Under the nose of a robot's outer arm, belts run in an open room round a bearing housing. Close the front part of that room against fingers and dust, so that a technician can open it with the housing in place and a gripper on the shaft below.

Datum: the shaft's axis, x toward the elbow. The arm's flat rim is 11 mm wide. Its outer edge has a radius of 59 mm round the nose, and stands 70 mm from the centreline at x = 61. It has M3 threads at (-52, 0) and (53, ±62).

The housing stands 15 mm down from the rim's plane, with a radius of 37 mm, and runs on toward the elbow 74 mm wide. Its two ears, from x = -8 to 11, reach out to y = ±54.5. Below that it is at most 69 mm wide. Another cover begins at x = 61.2.

The lower link passes 18 mm under the rim. No load. 600 a year, dry rooms.

A flat sheet is enough, since rim and threads lie in one plane. I cut it by laser from 2 mm DC01: there is no tool to pay for, and the odd outline costs nothing extra. It takes 2 of the 18 mm above the lower link.

The sheet is a U, open toward the elbow at x = 60.8. Lowered past the ears, it can be drawn forward off the housing without passing over the gripper.

Its outer edge lies 3 mm inside the rim's. The inner edge follows the housing with 1.3 mm of gap. Beside the ears only 5.3 mm is left to the arm's edge, so the outline bulges there to keep a strip 2.6 mm wide. Three 3.4 mm holes take the screws, one at the nose and one near each end of the U.

The model, in CadQuery:

```python
"""Front belt cover. Drawn from the elbow's axis: the shaft's axis, the brief's datum, is at x = -275. The face at z = 2 lies against the rim."""

import math
import cadquery as cq

OUTER_LINK = 275
CLEAR = {3: 3.4, 4: 4.5, 5: 5.5, 6: 6.6}
SHEET = 2
REAR_R = 68
WAIST_X = -130
NOSE_R = 52
EAR = (-276, 47.5)
EAR_WIDTH = 19
EAR_R = 7
HOUSING_R = 37
HOUSING_END = -115
BELT_COVER_OUT, BELT_COVER_SEAM, BELT_COVER_GAP, BELT_COVER_STRIP = 3.9, -214.2, 1.3, 2.6  # two sheets lie round the housing, and come off by themselves
FRONT_COVER_SCREWS = [(-OUTER_LINK - NOSE_R, 0), (-222, -62), (-222, 62)]


def polar(r, angle, centre=(0, 0)):
    return centre[0] + r * math.cos(math.radians(angle)), centre[1] + r * math.sin(math.radians(angle))


def outer_plate(grow=0):
    """From the seam, a long arc in to the round nose."""
    run, drop = OUTER_LINK + WAIST_X, REAR_R - NOSE_R
    flank = NOSE_R + (run ** 2 + drop ** 2) / (2 * drop)
    turn = math.degrees(math.asin(run / (flank - NOSE_R)))
    seam = math.degrees(math.asin((WAIST_X - BELT_COVER_SEAM) / (flank + grow)))
    centre = (WAIST_X, REAR_R - flank)
    (sx, sy), (mx, my), (x, y) = (polar(flank + grow, 90 + a, centre) for a in (seam, (seam + turn) / 2, turn))
    return (
        cq.Workplane("XY")
        .moveTo(sx, sy)
        .threePointArc((mx, my), (x, y))
        .threePointArc((-OUTER_LINK - NOSE_R - grow, 0), (x, -y))
        .threePointArc((mx, -my), (sx, -sy))
        .close()
        .extrude(SHEET)
    )


def ears(grow=0):
    """The housing's front two ears, as one bar across it."""
    x, y = EAR
    return (
        cq.Workplane("XY")
        .center(x - EAR_R + EAR_WIDTH / 2, 0)
        .rect(EAR_WIDTH + 2 * grow, 2 * (y + EAR_R + grow))
        .extrude(SHEET)
        .edges("|Z")
        .fillet(EAR_R + grow)
    )


def housing(grow=0):
    """The housing's top step, with its front two ears; the rear two lie beyond this sheet."""
    r = HOUSING_R + grow
    return (
        cq.Workplane("XY")
        .moveTo(HOUSING_END, r)
        .lineTo(-OUTER_LINK, r)
        .threePointArc((-OUTER_LINK - r, 0), (-OUTER_LINK, -r))
        .lineTo(HOUSING_END, -r)
        .close()
        .extrude(SHEET)
        .union(ears(grow))
        .edges("|Z")
        .filter(lambda e: 30 < abs(e.Center().y) < r + 0.1 and e.Center().x < BELT_COVER_SEAM)
        .fillet(6.5 - grow)
    )


screw_holes = cq.Workplane("XY").pushPoints(FRONT_COVER_SCREWS).circle(CLEAR[3] / 2).extrude(SHEET)

result = (
    outer_plate(BELT_COVER_OUT)
    .union(ears(BELT_COVER_GAP + BELT_COVER_STRIP))
    .cut(housing(BELT_COVER_GAP))
    .cut(screw_holes)
)
```
